- Carries one propeller and its gear on a toy quadcopter that also sprays water mist; four per craft, 400,000 a year.
- Datum: the rotor axis, z along it.
- Two bronze bushes with 1.5 mm bores: z = −3.5 to −2 and z = 2.2 to 3.7. The hole beyond the second ends at z = 5.4.
- Plastic gear between them: bore 1.41 mm, hub 3.1 mm long, pushed on from −z. It needs a fixed stop, and 0.2 mm of clearance to the bush at each end of the gear-and-stop stack.
- Propeller hub: z = −13.4 to −6.5, pushed on from −z after the shaft is in its bushes, and pulled off by hand. Its bore is 1.35 mm from z = −6.5 to −10.1, to guide the shaft, and 1.24 mm from there to its closed end at z = −12, to grip it.
- Thrust 0.4 N toward −z. Torque 3 mN·m at 12,300 rpm, 7.7 mN·m if blocked.

At 400,000 a year a headed wire is cheaper than a turned pin, and the form needs only one upset: a collar 2.4 mm across and 0.7 mm thick. Stainless steel 304 stands the mist.

The collar lies at z = 1.3 to 2.0. It stops the gear's hub on one side and keeps 0.2 mm from the upper bush on the other; the 3.1 mm hub then ends 0.2 mm short of the lower bush.

The journals measure 1.45 mm, for 0.05 mm of running play. That is also 0.04 mm tight in the gear, whose seat is knurled.

The propeller's spigot is thinner, 1.3 mm, so that its knurled end passes gear and bush at assembly. With the rotor blocked it sees 16 × 7.7/(π × 1.3³) = 18 MPa in torsion, which is little for this steel. Both ends are tapered as lead-ins, and the shaft is 16.3 mm long.

The model, in build123d:

```python
"""Rotor shaft."""

from build123d import *

SKIN = 0.8
ARM_TOP = 3
ARM_ROOF = ARM_TOP - SKIN
SHAFT_D, SHAFT_PLAY, SHAFT_TOP, SHAFT_END, SPIGOT_D, COLLAR_D, COLLAR_T, END_PLAY = 1.5, 0.05, 4.3, -12, 1.3, 2.4, 0.7, 0.4
HUB_FROM = -6.5
COLLAR_LOW = ARM_ROOF - END_PLAY / 2 - COLLAR_T
JOURNAL_R = (SHAFT_D - SHAFT_PLAY) / 2
SHAFT_PROFILE = [(0, SHAFT_END), (0.45, SHAFT_END), (SPIGOT_D / 2, SHAFT_END + 0.4), (SPIGOT_D / 2, HUB_FROM), (JOURNAL_R, HUB_FROM + 0.2), (JOURNAL_R, COLLAR_LOW), (COLLAR_D / 2, COLLAR_LOW),
                 (COLLAR_D / 2, COLLAR_LOW + COLLAR_T), (JOURNAL_R, COLLAR_LOW + COLLAR_T), (JOURNAL_R, SHAFT_TOP - 0.3), (0.5, SHAFT_TOP), (0, SHAFT_TOP)]

with BuildPart() as shaft:
    with BuildSketch(Plane.XZ):
        Polygon(*SHAFT_PROFILE, align=None)
    revolve()

result = shaft.part
```
